- Frame of a pipette's pump: it holds eight cylinders in line with their pistons and the motor.
- Datum: the pump's axis and the underside of the motor's flange. Depths are below that face.
- Motor: two 2.4 mm screw holes, opposite each other at 16 mm radius.
- Piston bar: two forks, 5.4 mm wide, at the same places; they travel between 3.4 and 32.3 mm and must be kept from turning.
- Seal plate: underside at 33.9 mm, two 2.4 mm holes at 14.5 mm radius, 45° from the motor's.
- Cylinders: 5.8 mm bodies on a 9 mm radius, evenly spaced, the nearest 22.5° from the motor's holes, hung by heads 2.75 mm thick on a 1 mm gasket squeezed to 0.85 mm.
- A 5 mm push rod runs down the axis.
- Handle: a deck with a 26.8 mm bore, 1.3 mm thick, top at 39.65 mm.
- The motor can pull plate and flange apart with 50 N.
- 4,000 a year; core pins up to 12 diameters.

Everything that must line up sits on one moulding, so the shells add no error between motor and cylinders.

A 2 mm floor has eight 5.9 mm holes for the cylinders and a 5.2 mm hole for the rod. A 26.6 mm spigot under it centres the pump in the handle's deck.

Two posts carry the seal plate. They rise 2 + 0.85 + 2.75 = 5.6 mm from the floor's underside, so tightening the screws sets the gasket's squeeze and cannot overdo it.

Two pillars, 39.5 mm tall, hold the motor and also guide the piston bar's forks, which saves a separate guide. They taper from 5.4 to 4.7 mm, for draft. Core pins hollow them from below to an even wall of about 1.1 mm; at 31 mm long and 2.7 mm at the tip they are 11.5 diameters. The 50 N gives only 25 / 12.6 mm² = 2 MPa in each.

Glass-filled nylon is stiff and holds tapping screws. All features lie along the axis, so a straight-pull mould is enough.

CAD program (FreeCAD, mm):

```python
"""Chassis.

Z runs up the pump's axis from the floor's underside, 39.5 mm below the motor's flange.
FLOOR_U, MOTOR_U and CYLINDER_TOP are heights on the same axis, counted from 26.5 mm lower."""

import math

import FreeCAD as App
import Part
from FreeCAD import Vector

CHANNELS = 8
PILOT = 1.7
BOSS = 4.8
RING_R = 9
GASKET_H = 0.85
CYLINDER_D = 5.8
CYLINDER_HEAD_H = 2.75
FLOOR_U, FLOOR_T, SPIGOT, PILLAR_R, PILLAR_D, SEAL_SCREW_R, MOTOR_U = 26.5, 2, 26.6, 16, 5.4, 14.5, 66
CYLINDER_TOP = FLOOR_U + FLOOR_T + GASKET_H + CYLINDER_HEAD_H
ROD_D = 5
UP = Vector(0, 0, 1)


def polar(radius, count, start):
    """Points evenly spaced on a circle about Z, from the start angle."""
    angles = [math.radians(start + i * 360 / count) for i in range(count)]
    return [Vector(radius * math.cos(a), radius * math.sin(a), 0) for a in angles]


RING = polar(RING_R, CHANNELS, 180 / CHANNELS)
SEAL_SCREWS = polar(SEAL_SCREW_R, 2, 45)
PILLARS = polar(PILLAR_R, 2, 90)


def slot(reach, width, angle):
    """A floor-thick slot shape with its end centres at reach either side of Z."""
    r = width / 2
    a, b = Vector(-reach, -r, 0), Vector(reach, -r, 0)
    c, d = Vector(reach, r, 0), Vector(-reach, r, 0)
    wire = Part.Wire([
        Part.LineSegment(a, b).toShape(),
        Part.Arc(b, Vector(reach + r, 0, 0), c).toShape(),
        Part.LineSegment(c, d).toShape(),
        Part.Arc(d, Vector(-reach - r, 0, 0), a).toShape(),
    ])
    return Part.Face(wire).extrude(UP * FLOOR_T).rotated(Vector(0, 0, 0), UP, angle)


height, deck = MOTOR_U - FLOOR_U, CYLINDER_TOP - FLOOR_U

chassis = Part.makeCylinder(SPIGOT / 2 + 0.7, FLOOR_T).multiFuse([
    slot(PILLAR_R, PILLAR_D + 0.6, 90),
    slot(SEAL_SCREW_R, BOSS + 0.2, 45),
]).removeSplitter()

posts, holes = [], []
for p in PILLARS:
    posts.append(Part.makeCone(PILLAR_D / 2, PILLAR_D / 2 - 0.36, height, p))
    holes.append(Part.makeCone(1.64, 1.35, height - 8.5, p))
    holes.append(Part.makeCylinder(PILOT / 2, 7, p + UP * (height - 7)))
for p in SEAL_SCREWS:
    posts.append(Part.makeCone(BOSS / 2 - 0.1, BOSS / 2 - 0.2, deck, p))
    holes.append(Part.makeCylinder(PILOT / 2, deck, p))
for p in RING:
    holes.append(Part.makeCylinder(CYLINDER_D / 2 + 0.05, FLOOR_T, p))
holes.append(Part.makeCylinder(ROD_D / 2 + 0.1, FLOOR_T))

chassis = chassis.multiFuse(posts).removeSplitter()

spigot = Part.makeCylinder(SPIGOT / 2, 1.8, Vector(0, 0, -1.8))
spigot = spigot.cut(Part.makeCylinder((SPIGOT - 2.2) / 2, 1.8, Vector(0, 0, -1.8)))
chassis = chassis.fuse(spigot).removeSplitter()

result = chassis.cut(holes).removeSplitter()
Part.show(result)
```
